We need one tube a year for the yaw joint of a wind tunnel mount. It turns ±30° with the hub and has two jobs: to carry an encoder ring below the fixed base plate, and to lead eight cables of 3 to 6 mm up through the joint.

Take the hub's upper end as datum. The hub's bore is 48.00 mm and runs down 57 mm. Above the datum there is a round recess, 90 mm across and 14 mm deep. Below the hub the tube passes a 98 mm bore, then an 84 mm hole in the base plate, whose underside is 151 mm below the datum. The encoder ring has a 40 mm bore and is 18 mm long; its upper face belongs at that underside. A set screw in the ring holds it. The fixed reader stands only 0.2 mm off the ring, so it must run true. The only load is the drag of the cables. Dry, indoors.

The load is next to nothing, so position and run-out decide the shape. I turn it from S235 hollow bar, with every diameter on one axis.

The upper 55 mm is 47.96 mm in diameter, which leaves 0.04 mm in the hub for adhesive. If the tube tilts by all of that play, the ring moves about 0.04 / 55 × 132 = 0.1 mm, inside the reader's 0.2 mm gap. A collar, 56 mm across and 5 mm thick, rests on the hub's end and sets the height without measuring. Below the hub the body drops to 47 mm, so that only the fitted length needs the close size.

The ring's seat is 39.98 mm in diameter and 20 mm long, and ends at a shoulder 151 mm below the collar's seat. The bore is 32 mm. That leaves 4 mm of wall under the ring's set screw, and the cables fill only about an eighth of the hole. Both ends of the bore are chamfered 1 mm to spare the cables.

The part in CadQuery (millimetres):

```python
"""Encoder tube. Is bonded into the yaw hub, leads the cables through the slewing drive, and carries the encoder's ring under the base plate."""

import cadquery as cq

SPIGOT = 6
RUN = 0.04  # room for the adhesive in the hub, off the tube's diameter
ARM = 80
BASE_T = 20
BASE_Z = ARM + BASE_T
SLEW_H = 80
TUBE_D = 48
TUBE_BORE = 32
TUBE_COLLAR = (56, 5)
PLATFORM_Z = 225
HUB_Z = BASE_Z + SLEW_H

YAW_ENCODER_BORE = 40
ENCODER_STUB = 20

TUBE_Z = PLATFORM_Z + SPIGOT
TUBE_L = TUBE_Z - ARM + ENCODER_STUB

bore, collar, fit, body, seat = TUBE_BORE / 2, TUBE_COLLAR[0] / 2, (TUBE_D - RUN) / 2, TUBE_D / 2 - 0.5, YAW_ENCODER_BORE / 2 - 0.01
hub_end, shoulder, top = HUB_Z - SPIGOT - TUBE_Z, ARM - TUBE_Z, TUBE_COLLAR[1]
tube = (
    cq.Workplane("XZ")
    .polyline([(bore, -TUBE_L), (seat, -TUBE_L), (seat, shoulder), (body, shoulder), (body, hub_end), (fit, hub_end + 2), (fit, 0), (collar, 0),
               (collar, top), (bore, top)])
    .close()
    .revolve(360, (0, 0), (0, 1))
)
tube = tube.faces("<Z").edges(cq.selectors.RadiusNthSelector(-1)).chamfer(0.5)
tube = tube.faces(">Z").edges(cq.selectors.RadiusNthSelector(-1)).chamfer(0.5)
tube = tube.faces("<Z or >Z").edges(cq.selectors.RadiusNthSelector(0)).chamfer(1)

result = tube
```
